Over the circuit board of a robot joint we need a cover that keeps loose wires off the parts and carries the angle reader. Datum: the joint axis, with x toward the plugs.

- It lies on four posts with M3 threads, at x and y = ±35, 12 mm above the board.
- In the centre it holds a plastic bearing, Ø17.03, that runs on a wire tube. The tube may stand 0.2 mm off centre.
- The reader hangs below on two M2 screws at x = 13, y = ±4.5. Its plug is at x = 13, y = 36.
- Too tall to go under: an encoder head, 11 × 20, at x = -32, with its plug at x = -44; and a solenoid, 11 × 14, at radius 44, 208°. Their short sides point outward.
- Harness and motor plugs fill x = 31 to 48, y = -27 to 24, and must stay reachable.

The cap leaves a round room of Ø109. Yearly need: 3,000.

This is a flat part with many openings and little load, so I laser-cut it from 1.5 mm 5052-H32. Only the centre hole is reamed, to Ø17, because the bearing is pressed in.

The plate is 78 mm square with 4 mm corners, which reaches the posts and stays inside the round room. The post holes are Ø3.4 on M3 studs. The bearing can thus centre the plate on the wire tube before the posts are tightened, and the reader then sits true to its ring.

An opening from x = 30 to the edge, 58 mm wide, frees the plugs. A smaller one frees the reader's plug. Encoder head and solenoid stand in open bays with 0.75 mm of air at each side. The spur between those two bays stops 3.5 mm short of the edge, so that no thin neck is left.

Between the centre hole and the encoder head's bay the plate stays closed, because the encoder's disc spins 5.7 mm below it. Through an opening there, a loose wire could get to the disc.

There are also two small tongues.

The part in OpenSCAD (millimetres):

```openscad
// Large cover plate.

$fn = 96;

CLEARANCE_3 = 3.4;
PLATE_THICK = 1.5;
PLATE_SIDE = 78;  // large cover plate
SPUR_BACK = 3.5;  // its spur between the bays of encoder head and solenoid ends short of the edge
SOLENOID_SIZE = [11, 14, 16];
HEAD_SIZE = [11, 20, 9.5];
HEAD_OVERLAP = 3.5;
READER_SIZE = [5, 14, 4.5];
READER_SCREWS = [[0, -4.5], [0, 4.5]];
READER_HOLE = 2.2;

tube = [14, 11];
magnet_r = 10;
bay = [30, 58, 8];  // in the cover plate: x, width, corner
reader_bay = [3, 23, 30];  // x from, x to, y
post_r = 49.5;
posts = [45, 135, 225, 315];
pin_r = 44;
pin_angle = 208;
disc_r = 30;
head_angle = 180;

plate_bore = tube[0] + 3;
head_r = disc_r - HEAD_OVERLAP + HEAD_SIZE[0] / 2;
reader_x = magnet_r + 0.5 + READER_SIZE[0] / 2;

// Places on a circle about z, each with its x pointing outward.
module around(r, angles) {
    for (a = angles)
        rotate(a) translate([r, 0]) children();
}

module rounded_rectangle(long, wide, r) {
    offset(r = r) square([long - 2 * r, wide - 2 * r], center = true);
}

module slot(long, wide) {
    hull()
        for (side = [-1, 1])
            translate([side * (long - wide) / 2, 0]) circle(d = wide);
}

module outline() {
    difference() {
        union() {
            difference() {
                rounded_rectangle(PLATE_SIDE, PLATE_SIDE, 4);
                // spring tongues, set in to leave a web
                around(post_r - 17, [135, 225]) slot(12, 6.5);
            }
            around(post_r - 19, [135, 225]) slot(13, 3.5);
            around(post_r - 22, [135, 225]) square([4, 8], center = true);
        }
        translate([-PLATE_SIDE / 2, -HEAD_SIZE[1] / 2])
            square([2 * SPUR_BACK, HEAD_SIZE[1] / 2], center = true);

        // bay for the plugs of harness and motor
        translate([bay[0] + 15, 0])
            rounded_rectangle(30, bay[1], bay[2]);

        // bay for the angle reader's plug
        translate([(reader_bay[0] + reader_bay[1]) / 2, reader_bay[2] + 15])
            rounded_rectangle(reader_bay[1] - reader_bay[0], 30, 2);

        // bays of encoder head and solenoid
        around(head_r + 10, [head_angle])
            rounded_rectangle(HEAD_SIZE[0] + 21.5, HEAD_SIZE[1] + 1.5, 1);
        around(pin_r + 10, [pin_angle])
            rounded_rectangle(SOLENOID_SIZE[0] + 21.5, SOLENOID_SIZE[1] + 1.5, 1);

        circle(d = plate_bore);  // reamed seat of the tube bearing
        for (p = READER_SCREWS)
            translate([reader_x + p[0], p[1]]) circle(d = READER_HOLE);
        around(post_r, posts) circle(d = CLEARANCE_3);
    }
}

linear_extrude(height = PLATE_THICK) outline();
```
